- One wall of an air bag in a fan of four that turns a robot joint.
- Datum: the joint axis, with x outward in the bag's seam plane and y along the axis.
- The bag's second wall is sealed to it round the rim.
- The next bag lies against it. In the carrying posture, their common plane is 21° from the seam plane. Air passes between them 31 mm from the axis.
- An HDPE strip, 38 mm wide, is sealed on the root from x = 3.6 to 10. It has slots at x = 6.6, y = ±8.5 and ±15, and cable ties pass through the outer two.
- The fan pushes on a sloping face 40 mm wide that ends 40 mm from the axis.
- Each bag opens from 6° to 57°.
- Pressure: −10 to 50 kPa, with relief at 60 kPa.
- 60 a year.

The wall must fold flat, swell again and seal to polyethylene, so I form it from LDPE, 0.25 mm thick. Taking the free film as a 25 mm radius, 60 kPa gives 0.06 × 25 / 0.25 = 6 MPa, against about 10 MPa at yield. Forming thins the film in places, so burst pressure needs a test.

Vacuum-forming gives the wall its filled shape, and one simple tool serves. The outline widens from 38 mm at the root to 59.2 mm at the ears, 71.2 mm out, so the film reaches well past the outer end of the pushing face. The outer edge draws in 5 mm at the middle. The seam needs a rim of 2 mm, but the dome's own edge draws in only 3.8 mm and reaches x = 64.2 at the middle. With ears 58 mm apart and 70 mm out, the outline would end there at 65 and leave only 0.8 mm, and the sides would keep only 1.7 mm near the ears. So the outer edge lies 1.2 mm further out, at 66.2 in the middle, and each ear 0.6 mm further out along y, with the sides running straight to it from the root. That gives the seam its 2 mm all round. The seam is only as wide as the narrower of two rims, so I ask the designer of the bag's second wall for the same outline, moved by the same 1.2 and 0.6 mm.

The dome is cut off by a flat at 21°, where the next bag lies face to face and can be sealed round the 5 mm air hole. Four 4.2 mm holes in the root tab lie under the strip's slots, and the outer two let the ties through. All the holes are drilled in a jig.

The part in FreeCAD (millimetres):

```python
"""Full bag wall."""

import math
import FreeCAD as App
import Part
from FreeCAD import Vector

BEND = 42  # of either joint, from straight
WEDGE = 27  # half angle of the collar's nose, on which the end bags press
FILM = 0.25
SEAM = 2
SQUASH = 3  # a pillow's net stands this much above its flat
BAGS = 4  # in a fan
BAG_ROOT, BAG_TAB, BAG_TIP = 3.6, 10.5, 70  # from the joint axis: the root seam's two edges, and the ears before EAR_OUT
EAR_OUT = (1.2, 0.6)  # the outline's ears lie this much further out along x and y, so that the seam keeps its rim round the dome
BAG_ROOT_HALF_W = 19
PASSAGE_D = 5
PASSAGE_R = 31
ALONG = (0, 0.01, 0.08, 0.22, 0.38, 0.52, 0.64, 0.76, 0.87, 0.96, 1)
PILLOW = ((0, 1), (0.35, 1), (0.65, 0.9), (0.88, 0.7), (0.98, 0.4), (1, 0))  # share of the height across a fan's bag
PITCH = (180 + BEND - 2 * WEDGE) / BAGS
EAR, SAG, HEIGHT, BELLY = 29, 5, 24, 0.8
STRIP_SLOT_X = 6.6
ROOT_HOLE_D = 4.2  # in the film, under each slot
ROOT_TIE_Y = (15, 8.5)  # of a full and a half fan, on both sides of the mid-plane; a full fan pulls harder, and is tied next to its side seams
STRIP_SLOTS = [(STRIP_SLOT_X, way * y) for y in ROOT_TIE_Y for way in (-1, 1)]


def sin(angle):
    return math.sin(math.radians(angle))


def tan(angle):
    return math.tan(math.radians(angle))


def pillow(start, end, widths, wall):
    """One side of a filled bag inside its seams, as one patch under a net of points; with wall, the air in it.
    It rounds off toward the flat that is cut from it afterwards."""
    inset, floor, net = wall, FILM - wall, []
    for v, share in [(-v, share) for v, share in PILLOW[:0:-1]] + list(PILLOW):
        root = Vector(start + inset, v * (widths[0] - inset), floor)
        rim = Vector(end - inset - SAG * (1 - v * v), v * (widths[1] - inset), floor)
        row = []
        for u in ALONG[1:-1]:
            point = root + (rim - root) * u
            free = HEIGHT * share * math.sqrt(sin(180 * u ** BELLY))
            flat = point.x * tan(PITCH / 2) + SQUASH
            row.append(point + Vector(0, 0, min(free, flat)))
        net.append([root, *row, rim])

    surface = Part.BezierSurface()
    surface.increase(len(net) - 1, len(net[0]) - 1)
    for i, row in enumerate(net, 1):
        for j, point in enumerate(row, 1):
            surface.setPole(i, j, point)
    return surface.toShape()


def facet(angle):
    """The plane on which a bag is pressed flat by its neighbour."""
    return App.Placement(Vector(0, 0, 0), App.Rotation(Vector(0, 1, 0), -angle))


def fan_pillow(wall=0):
    tab_w = BAG_ROOT_HALF_W + (EAR - BAG_ROOT_HALF_W) * (BAG_TAB - BAG_ROOT) / (BAG_TIP - BAG_ROOT)
    return pillow(BAG_TAB, BAG_TIP - SEAM, (tab_w - SEAM, EAR - SEAM), wall)


def fan_outline():
    """The dome's outer edge draws in less than its net does, so the outline stands further out than the net's ears."""
    tip, ear = BAG_TIP + EAR_OUT[0], EAR + EAR_OUT[1]
    sides = Part.makePolygon([
        Vector(tip, -ear, 0),
        Vector(BAG_ROOT, -BAG_ROOT_HALF_W, 0),
        Vector(BAG_ROOT, BAG_ROOT_HALF_W, 0),
        Vector(tip, ear, 0),
    ])
    arc = Part.Arc(Vector(tip, ear, 0), Vector(tip - SAG, 0, 0), Vector(tip, -ear, 0)).toShape()
    return Part.Face(Part.Wire(sides.Edges + [arc]))


def fan_dome(wall):
    """A fan bag's pillow with its flat, and the level opening under them, as faces."""
    patch = fan_pillow(wall)
    opening = Part.makeFace(patch.OuterWire, "Part::FaceMakerBullseye")
    plane = Part.makePlane(200, 200, Vector(-100, -100, -wall)).transformed(facet(PITCH / 2).toMatrix())
    pieces, (flats, patches) = plane.generalFuse([patch])
    # the flat is the small piece within the pillow, and the pillow keeps its large piece below the flat
    flat = min(flats.Faces if hasattr(flats, "Faces") else flats, key=lambda face: face.Area)
    dome = max(patches.Faces if hasattr(patches, "Faces") else patches, key=lambda face: face.Area)
    return dome, flat, opening


def by_height(shape):
    """Bottom, sides and top of an extrusion."""
    bottom, *sides, top = sorted(shape.Faces, key=lambda face: face.CenterOfMass.z)
    return bottom, sides, top


outline = fan_outline()
for x, y in STRIP_SLOTS:
    hole = Part.Face(Part.Wire(Part.makeCircle(ROOT_HOLE_D / 2, Vector(x, y, 0))))
    outline = outline.cut(hole).Faces[0]
film_bottom, film_sides, film_top = by_height(outline.extrude(Vector(0, 0, FILM)))

outside, outside_flat, outside_opening = fan_dome(0)
inside, inside_flat, inside_opening = fan_dome(FILM)

passage = Part.makeCylinder(PASSAGE_D / 2, FILM, Vector(PASSAGE_R, 0, -FILM))
passage_bottom, passage_sides, passage_top = by_height(passage.transformed(facet(PITCH / 2).toMatrix()))

faces = [*film_sides, *passage_sides, outside, inside]
faces += film_top.cut(outside_opening).Faces
faces += film_bottom.cut(inside_opening).Faces
faces += outside_flat.cut(passage_top).Faces
faces += inside_flat.cut(passage_bottom).Faces

skin = Part.makeCompound(faces)
skin.sewShape()
wall = Part.Solid(skin.Shells[0])
if wall.Volume < 0:
    wall.reverse()

result = wall
Part.show(result)
```
